In a tabletop robot the head is a geared drive that rests on its own output disc, and this spacer stands between that disc and the deck below. The disc is 20 mm across, with four M2 threads 4 mm deep on a circle of 14 and a sunk centre screw that a driver must reach from below; the deck is 2 mm thick, with matching clearance holes and an 8 mm centre hole, and M2 x 14 screws come up through it. The drive's case begins 6 mm above the disc's face and sweeps 90 degrees each way over the deck, where a 12 mm finger must not be trapped; the 55 g head twists with up to 1.47 N m, indoors, and 500 spacers a year are wanted.

Without a spacer the case would sweep 6 mm over the deck, which is just right to trap a finger. A height of 9 makes that 15. It also suits the screws: 14 - 2 - 9 leaves 3 mm in the disc's thread, one and a half diameters, without bottoming.

A plain ring like this is quickest turned to 20 mm from black acetal bar, faced and parted off, then drilled in a jig. Acetal is light and needs no finish.

The bore is 8, as in the deck, so the centre screw can be tightened from below. The four 2.4 holes then have 1.8 mm of wall on both sides. At stall each screw carries 1.47 / (4 x 0.007) = 53 N if friction gives way. Acetal creeps under screw heads or faces, so the screws should be checked after the first hours. The two outer edges have a 0.3 chamfer.

The part in FreeCAD (millimetres):

```python
"""Neck."""

import FreeCAD as App
import Part
from FreeCAD import Vector

M2_HOLE = 2.4
CENTRE_HOLE = 8  # lets a driver reach the disc's centre screw
PITCH = 7  # radius of the disc's screw circle of 14
DIAMOND = [(PITCH, 0), (0, PITCH), (-PITCH, 0), (0, -PITCH)]
DISC_D = 20
NECK_H = 9
NECK_CHAMFER = 0.3

neck = Part.makeCylinder(DISC_D / 2, NECK_H)
rims = [e for e in neck.Edges if isinstance(e.Curve, Part.Circle)]
neck = neck.makeChamfer(NECK_CHAMFER, rims)

holes = [Part.makeCylinder(CENTRE_HOLE / 2, NECK_H + 2, Vector(0, 0, -1))]
for x, y in DIAMOND:
    holes.append(Part.makeCylinder(M2_HOLE / 2, NECK_H + 2, Vector(x, y, -1)))
neck = neck.cut(holes)

result = neck
Part.show(result)
```
